- Male half of an adjustable joint in a prosthetic leg; each leg has one over the knee and one over the foot, so 300 a year.
- Datum: the flat face it stands on, heights upward.
- Receiver above: a spherical seat of 24 mm radius, centred at -10.8 mm. Four M8 set screws press inward and up at 16 mm height, on the standard four-sided head: 18 mm across at its top at 20 mm, sides undercut by 14 degrees.
- It must allow 7 degrees of tilt in a cavity 26 mm square with 6 mm corners.
- Aluminium part below: a 16 mm bore 6.8 mm deep, a 4 mm dowel standing 4 mm proud at 13 mm forward, and an M10 screw from beneath that reaches +3.5 mm and pulls 36 kN.
- Worst moment about 230 N m, and up to 185 N m at every step. Rain and sweat.

Set screws dig into soft flanks, and the neck bends at every step. That asks for 420 stainless, hardened to about 32 HRC. The dome and spigot are turned, the four flanks milled, and the spigot ground to 15.96 mm for its bore.

The neck is the weak place, since the undercut leaves 14.1 mm square just above the dome. Carrying the whole 230 N m alone, it would see 230,000 / 467 = 490 MPa, before the pull of the set screws. A sharp root would crack there, so the flanks run into the dome with a 1.5 mm radius.

The head's corners are turned to 22 mm so that they clear the cavity when tilted. The dome is 42 mm wide, which gives the base a broad stance. The M10 thread is blind and takes 10 mm of screw, one diameter, leaving the top solid.

The model, in build123d:

```python
"""Pyramid."""

import math
from build123d import *

PITCH = {2: 0.4, 3: 0.5, 4: 0.7, 5: 0.8, 6: 1.0, 8: 1.25, 10: 1.5}
EDGE, LEAD_IN = 0.5, 0.3
DOME_R, DOME_CENTRE, DOME_D, DOME_TOP = 24, -10.8, 42, 10.5
PYRAMID_TOP, PYRAMID_W, PYRAMID_D, FLANK = 20, 18, 22, 14  # prosthetic pyramid for M8 set screws
ROOT_R = 1.5  # between the flanks and the dome, where each step bends the neck
SPIGOT_D, SPIGOT_H = 16, 6.5
DOWEL_D, DOWEL_Y, DOWEL_DEPTH = 4, -13, 4
PYRAMID_SCREW = (10, 16)  # class 12.9 at 65 N m, for 36 kN; locked at the works
SEAT_R = 17.2
ON = (Align.CENTER, Align.CENTER, Align.MIN)
Z = Vector(0, 0, 1)


def outline(corners):
    """A face through corners (u, v) or (u, v, radius)."""
    face = Face(Wire.make_polygon([c[:2] for c in corners]))
    for u, v, radius in (c for c in corners if len(c) > 2 and c[2]):
        face = face.fillet_2d(radius, [face.vertices().sort_by_distance((u, v, 0))[0]])
    return face


def hole(at, along, d, depth):
    with Locations(Plane(at, z_dir=along)):
        Cylinder(d / 2, depth, align=ON, mode=Mode.SUBTRACT)


def tapped(at, along, size, depth, pitch=None):
    """A blind thread with the rest of its core hole."""
    pitch = pitch or PITCH[size]
    hole(at, along, size, depth)
    hole(at, along, core(size, pitch), depth + 1.6 * pitch)


def core(size, pitch):
    return round(size - pitch + 0.01, 1)


def countersink(at, along, d):
    with Locations(Plane(at, z_dir=along)):
        Cone(d / 2, 0, d / 2, align=ON, mode=Mode.SUBTRACT)


def seat(at, along, d, depth):
    """A bore with a lead-in."""
    hole(at, along, d, depth)
    countersink(at, along, d + 2 * LEAD_IN)


def dome_z(r):
    return DOME_CENTRE + math.sqrt(DOME_R**2 - r**2)


DOME_TOP_R = math.sqrt(DOME_R**2 - (DOME_TOP - DOME_CENTRE) ** 2)
PYRAMID_THREAD, SPIGOT_R = 12.4, SPIGOT_D / 2 - 0.02
PYRAMID_ROOT = PYRAMID_W / 2 - (PYRAMID_TOP - DOME_TOP) * math.tan(math.radians(FLANK))

r, spigot = DOME_D / 2, SPIGOT_R
half = [(r, 0), (r, DOME_TOP), (PYRAMID_ROOT, DOME_TOP, ROOT_R), (PYRAMID_W / 2, PYRAMID_TOP)]
with BuildPart() as pyramid:
    with BuildSketch(Plane.XZ):
        with BuildLine():
            Polyline((DOME_TOP_R, DOME_TOP), (0, DOME_TOP), (0, -SPIGOT_H), (spigot - EDGE, -SPIGOT_H), (spigot, EDGE - SPIGOT_H), (spigot, 0), (r, 0), (r, dome_z(r)))
            ThreePointArc((r, dome_z(r)), (SEAT_R, dome_z(SEAT_R)), (DOME_TOP_R, DOME_TOP))
        make_face()
    revolve(axis=Axis.Z)
    with BuildPart():
        Cylinder(PYRAMID_D / 2, PYRAMID_TOP, align=ON)
        for plane in (Plane.XZ, Plane.YZ):
            extrude(plane * outline([*half, *((-c[0], *c[1:]) for c in half[::-1])]), r, both=True, mode=Mode.INTERSECT)
    tapped((0, 0, -SPIGOT_H), Z, PYRAMID_SCREW[0], PYRAMID_THREAD)
    seat((0, DOWEL_Y, 0), Z, DOWEL_D + 0.1, DOWEL_DEPTH + 0.5)

result = pyramid.part
```
